- The sole of a toy's right rear foot. It shuts in a wheel and a ratchet arm.
- Datum: heel, at the sole, on the foot's middle; x ahead, y towards the toy's middle, z up.
- The foot above starts at z 2.2 and is 15 wide there, with toes out to x 17.6.
- Wheel pin: 1.5 × 10, at x 4.5, z 2.2, half of it in this piece.
- Wheel with tyre: 13 across, y -3.7 to 1.5; it stands out below and behind. Ratchet ring: 9.6 across, y 1.5 to 3.8.
- Arm rod: 1.5 thick, at x 7.4, z 9.4, in grooves 1.9 wide that are open downwards, at |y| 4 to 5.4. It must not drop out.
- The foot has solid material for fastening ahead of x 12.
- Load: a 67 N downward pull on the wheel. In use, the wheel's weight, and about 4 N on the toes where they meet the front paws and end the toy's curl.
- 200,000 a year.

The wheel takes up the middle and the heel, so the cover is a fork: 2.2 mm thick, solid under the toes, with an arm about 3.5 wide on each side of the wheel. The windows leave 0.3 mm or more beside the tyre.

Half-round beds across both arms close over the pin. Two posts, 1.7 wide, rise to z 8.55 in the grooves and stop 0.1 below the arm's rod, so no extra piece holds it up.

Cement on the arms and one 1.4 mm screw at x 13.8 fasten it; the screw's head is sunk in the sole. The toes' underside ramps up at 20° from x 14. A shallow pad and a small blister under the pin's inner end shape the rest.

It is injection moulded in ABS to match the foot. In use it carries almost nothing. The 67 N pull is too much for the screw alone: the tyre sits off centre, so the outer arm takes 67 × 5.6 / 9 = 42 N. At 6.9 mm that would give about 100 MPa, over twice the 45 or so that ABS stands. The posts may take some of it once they lean on their grooves, but I don't count on that before a test. Thicker arms alone wouldn't do, for the pull would also lever the screw about the toes' tip, with 67 × 13.1 / 3.8 = 230 N. So the tops of both arms are cemented to the foot, from the heel to x 11, with ABS solvent thickened with ABS, and the pull goes up into the foot right beside the pin. The cement stays 1 mm clear of the grooves, for thin solvent would creep up beside the posts and could jam the ratchet arm. That leaves some 20 mm² an arm. The pin pulls 3 mm in from the arm's outer edge and the cement's middle lies 1.5 mm in, so the cement bears 42 × 3 / 1.5 / 20 = 4.2 MPa, under half of the 10 or so that such a joint holds once it is dry. While the cement sets, the screw clamps only the toe end, so both arms are pressed to the foot in a clamp, beside the wheel. After that the foot can't be opened, so wheel and ratchet are tried first.

The model, in CadQuery:

```python
"""Right foot cover."""

import math
import cadquery as cq


def sin(degrees):
    return math.sin(math.radians(degrees))


def cos(degrees):
    return math.cos(math.radians(degrees))


RIM_Z = -16
SOLE_Z = -30.4
ANKLE_H = RIM_Z - SOLE_Z
ANKLE_ROWS = [(0, -0.1, 14.6, 7.7), (3, 0, 14.4, 7.5), (6, 0.1, 13.8, 7.3), (8.5, 0.2, 12.3, 7.05), (10.4, 0.27, 11, 6.8), (12.3, 0.34, 10.2, 6.6), (ANKLE_H, 0.4, 9.9, 6.5)]  # height, back, front, half width
TOES = [(0, 17.6, 7.6), (-4.7, 15.2, 7), (4.7, 15.2, 7)]  # across, tip, height
TOE_RAMP = (14, 20)  # from here the sole rises to the toes' tips, at this angle
SOLE_PAD, SOLE_PAD_BACK, SOLE_PAD_HIGH = [(12.8, 0, 2.4), (12.2, -4.4, 1.6), (12.2, 4.4, 1.6)], 11.4, 0.35  # its lobes: x, y, radius
HUB_BLISTER = (5.8, 2.2, 0.9)  # y, radius, height
COVER_T, COVER_SCREW = 2.2, (13.8, 0, 1.2)
WHEEL_AT, WHEEL_D, TREAD, WHEEL_ROOM = (4.5, COVER_T), 13, 5.2, 4
RATCHET_R = 4.8
PAWL_AT = (7.4, 9.4)
AXLE_PIN = 1.5
PIN_REACH = 5.25


def skin(rings):
    """A smooth solid through closed rings of points."""
    wires = []
    for ring in rings:
        points = [cq.Vector(*point) for point in ring]
        edge = cq.Edge.makeSpline(points, periodic=True, parameters=list(range(len(ring) + 1)))
        wires.append(cq.Wire.assembleEdges([edge]))
    return cq.Workplane(obj=cq.Solid.makeLoft(wires))


def oval(a, b, full, count=24):
    """Points on a superellipse."""
    ways = [(cos(360 * k / count), sin(360 * k / count)) for k in range(count)]
    return [(a * c / r, b * s / r) for c, s in ways for r in [(abs(c) ** full + abs(s) ** full) ** (1 / full)]]


def foot_body():
    """The right rear foot with its ankle and three toes; the left side, +y, faces the other foot."""
    foot = skin([[((back + front) / 2 + u, v, z) for u, v in oval((front - back) / 2, half, 3.5)] for z, back, front, half in ANKLE_ROWS])
    for y, tip, high in TOES:
        outline = cq.Sketch().rect(9.6, 5.4 + (y == 0) * 0.6).vertices().fillet(2.6)
        toe = cq.Workplane("XY", origin=(tip - 4.8, y, 0)).placeSketch(outline).extrude(high, taper=1.5)
        foot = foot.union(toe)
    return foot


def toe_ramp():
    """What is cut from under the toes."""
    x, slope = TOE_RAMP[0], math.tan(math.radians(TOE_RAMP[1]))
    return (
        cq.Workplane("XZ")
        .polyline([(x - 2, -2 * slope), (x + 4, 4 * slope), (x + 4, -2 * slope)])
        .close()
        .extrude(10, both=True)
    )


(x, axle_z), (u, w), (blister_y, blister_r, blister_high) = WHEEL_AT, PAWL_AT, HUB_BLISTER
blister = (
    cq.Workplane("XY", origin=(x, blister_y, blister_r - blister_high))
    .sphere(blister_r)
    .intersect(cq.Workplane("XY", origin=(10, 0, -1)).box(30, 20, 2))
)

# the pad under the toes
pad = cq.Workplane("XY").center(SOLE_PAD_BACK + 0.7, 0).rect(1.4, 10).extrude(-SOLE_PAD_HIGH)
for lobe_x, lobe_y, radius in SOLE_PAD:
    pad = pad.union(cq.Workplane("XY").center(lobe_x, lobe_y).circle(radius).extrude(-SOLE_PAD_HIGH))
pad = pad.cut(cq.Workplane("XY").center(SOLE_PAD_BACK - 1, 0).rect(2, 14).extrude(-SOLE_PAD_HIGH))

# posts that keep the stubs up
post_y = (WHEEL_ROOM + PIN_REACH) / 2 + 0.05
posts = (
    cq.Workplane("XY", origin=(0, 0, COVER_T - 0.1))
    .pushPoints([(u, -post_y), (u, post_y)])
    .rect(AXLE_PIN + 0.2, PIN_REACH - WHEEL_ROOM)
    .extrude(w - AXLE_PIN / 2 - COVER_T, taper=0.5)
)

# the wheel's window, with a shorter one for the ratchet
wheel_window = (
    cq.Workplane("XY", origin=(x, -WHEEL_ROOM + (TREAD + 0.6) / 2, -blister_high))
    .rect(WHEEL_D + 0.7, TREAD + 0.6)
    .extrude(COVER_T + blister_high)
    .edges("|Z")
    .fillet(0.6)
)
ratchet_window = (
    cq.Workplane("XY", origin=(x - 1, WHEEL_ROOM - 2, -blister_high))
    .rect(2 * RATCHET_R + 2.6, 4)
    .extrude(COVER_T + blister_high)
    .edges("|Z")
    .fillet(0.6)
)

pin_bed = cq.Workplane("XZ", origin=(x, 0, axle_z)).circle((AXLE_PIN + 0.02) / 2).extrude(PIN_REACH, both=True)
screw_head = cq.Workplane("XY", origin=COVER_SCREW).circle(3 / 2).extrude(-3)
screw_hole = cq.Workplane("XY", origin=COVER_SCREW).circle(1.7 / 2).extrude(3)

cover = (
    foot_body()
    .intersect(cq.Workplane("XY", origin=(10, 0, -1)).box(30, 20, COVER_T + 1, centered=(True, True, False)))  # beside the wheel, its top is cemented to the foot
    .union(pad)
    .union(blister)
    .cut(toe_ramp())
    .union(posts)
    .cut(wheel_window.union(ratchet_window))
    .cut(pin_bed)
    .cut(screw_head)
    .cut(screw_hole)
)

result = cover
```
